We need the soft edge for the end of a slow platform, from its cabinet to the corner.

Behind it is a vertical steel face, 580 mm long. A flat bar, 50 mm high, 8 mm thick and 560 mm long, is screwed on with an 8 mm gap between bar and face. The bar's middle is 297.5 mm above the floor, and there is free height from 200 to 352 mm. The bumper's front must lie 45 mm from the steel face.

At one end it butts against a flat cabinet side. At the other it meets the side bumper, which has the same section, at a right angle, and the two must run round the corner without a gap.

After first contact the platform creeps on by up to 7 mm, and the bumper should yield by 10 mm before it goes solid. No fastener may show. Floor water reaches it, but no oil. 24 a year, left and right hand.

A constant section along a straight run suits an extruded profile. EPDM stands ageing and ozone; oil would harm it, but there is none here. One simple die serves the end and side bumpers.

The section is 95 mm high and 45 mm deep, with 8 mm walls. At the back, two 8 mm lips reach into the gap behind the bar. Each hooks 4 mm over its edge, with a slanted lead-in, so the bumper pushes on by hand and hides the bar's screws.

Behind the front wall is a hollow. The depth divides into 8 mm of front wall, 13 mm of free space, 8 mm of inner wall and 16 mm for bar and lips. It thus yields 13 mm, over the 10 mm asked.

One end is sawn square for the cabinet. The other is mitred at 45° and bonded to the side bumper, so the front is 625 mm long. The section is symmetrical top to bottom, so a piece turned over serves the other hand.

CAD program (OpenSCAD, mm):

```openscad
// End bumper.

$fn = 96;

SKIN = 8;
NOSE_X = 600;
BOX_X = 1180;
BUMPER_D = 45;
BUMPER_H = 95;
// a hollow profile, which gives 13 mm; its two lips clip behind a bar
BUMPER_R = 4;
BUMPER_WALL = 8;
BUMPER_BARB = 4;
BUMPER_LEAD = 5;
BUMPER_BAR_W = 50;
END_BUMPER_L = BOX_X - NOSE_X;
eps = 0.01;

// A closed outline from its upper half.
function both_halves(half) =
    concat(half, [for (i = [len(half) - 1 : -1 : 0]) [half[i][0], -half[i][1]]]);

// The section of the rubber profile, about the middle of its back.
module bumper_profile() {
    h = BUMPER_H / 2;
    slot = BUMPER_BAR_W / 2;
    w = BUMPER_WALL;
    throat = slot - BUMPER_BARB;
    bar_slot = [
        [-eps, throat + BUMPER_LEAD + eps], [BUMPER_LEAD, throat],
        [SKIN, throat], [SKIN, slot], [2 * SKIN, slot]
    ];
    hollow = [
        [BUMPER_D - w, h - w], [w, h - w],
        [w, slot + w], [2 * SKIN + w, slot + w]
    ];
    difference() {
        offset(r = BUMPER_R) offset(delta = -BUMPER_R)
            translate([0, -h]) square([BUMPER_D, BUMPER_H]);
        polygon(both_halves(bar_slot));
        polygon(both_halves(hollow));
    }
}

// The plan of the bumper: square at the -y end, mitred at the +y end.
module bumper_plan(length) {
    polygon([
        [-eps, -length / 2],
        [BUMPER_D + eps, -length / 2],
        [BUMPER_D + eps, length / 2 + BUMPER_D + eps],
        [-eps, length / 2 - eps]
    ]);
}

module end_bumper(length) {
    intersection() {
        rotate([90, 0, 0])
            linear_extrude(height = length + 4 * BUMPER_D, center = true)
                bumper_profile();
        linear_extrude(height = BUMPER_H + 2, center = true)
            bumper_plan(length);
    }
}

end_bumper(END_BUMPER_L);
```
